A two-part cable clamp must sit on the upper arm of a welding robot, and this piece is its base.
- Arm: a painted aluminium tube, 90 mm across, that carries load and is not to be drilled.
- Place: centred 62 mm from the tube's end seam. A rubber collar covers the first 28 mm and must slide back toward the clamp when the joint is serviced, so the base has to come off without damage.
- Clamp: 54 mm wide and 64 mm long where its halves meet, tapering to a flat back of 53 x 61 mm. Two M4 screws pass it 44 mm apart, 8 mm off the middle of its length, and reach 8 mm below it.
- The cables may pull with 100 N in any direction.
- One per arm, 300 a year.

Bonding would block the collar for good, so a stainless strap ties the saddle to the tube and is cut when the joint needs service.

The underside follows the tube's 45 mm radius over the full 54 x 64 mm, which stops it from rocking. At the crown it is only 6 mm thick. The strap runs through a slot there, 1.5 mm high and 5.6 mm wide, over a 2.5 mm web and under 2 mm of cover. It thus presses the saddle down and leaves the top flat for the clamp.

Toward the sides the body deepens to 15 mm. At the screws there are 11.7 mm, room for 8 mm M4 inserts, which clear the slot by 2.7 mm. A curved slot inside a solid piece can't be milled and is hard to mould, but it prints in PA12 powder as it stands.

CAD program (FreeCAD, mm):

```python
"""Clamp saddle. The strap runs through it and ties it to the upper tube.
The tube's axis is z, with z = 0 at the saddle's middle and the tube's end seam at z = -62. The clamp sits on the +x side."""

import FreeCAD as App
import Part
from FreeCAD import Vector

socket_r = 45
GLAND_L = 32
STRAP_W = 4.6
LINE_CLAMP = (21, 54)
LINE_CLAMP_SCREW = (22, 8)
SADDLE_T = 6
SADDLE_WEB = 2.5


def line_clamp_places(x):
    return [Vector(x, side * LINE_CLAMP_SCREW[0], LINE_CLAMP_SCREW[1]) for side in (-1, 1)]


def strap_face(grown=0):
    """What the strap is drawn round: the saddle's web on the upper tube."""
    r, nose = socket_r + grown, 5
    height = STRAP_W + 1
    return Part.makeCylinder(r - nose, height, Vector(nose + SADDLE_WEB, 0, -height / 2))


top = socket_r + SADDLE_T
saddle = Part.makeBox(top, LINE_CLAMP[1], 2 * GLAND_L, Vector(0, -LINE_CLAMP[1] / 2, -GLAND_L))
along_x = [e for e in saddle.Edges if abs(e.BoundBox.XLength - top) < 0.001]
saddle = saddle.makeFillet(5, along_x)
saddle = saddle.cut(Part.makeCylinder(socket_r, 2 * GLAND_L + 2, Vector(0, 0, -GLAND_L - 1)))
saddle = saddle.cut(strap_face(1.5).cut(strap_face()))
for place in line_clamp_places(top):
    saddle = saddle.cut(Part.makeCylinder(5 / 2, 21, place + Vector(1, 0, 0), Vector(-1, 0, 0)))

result = saddle.removeSplitter()
Part.show(result)
```
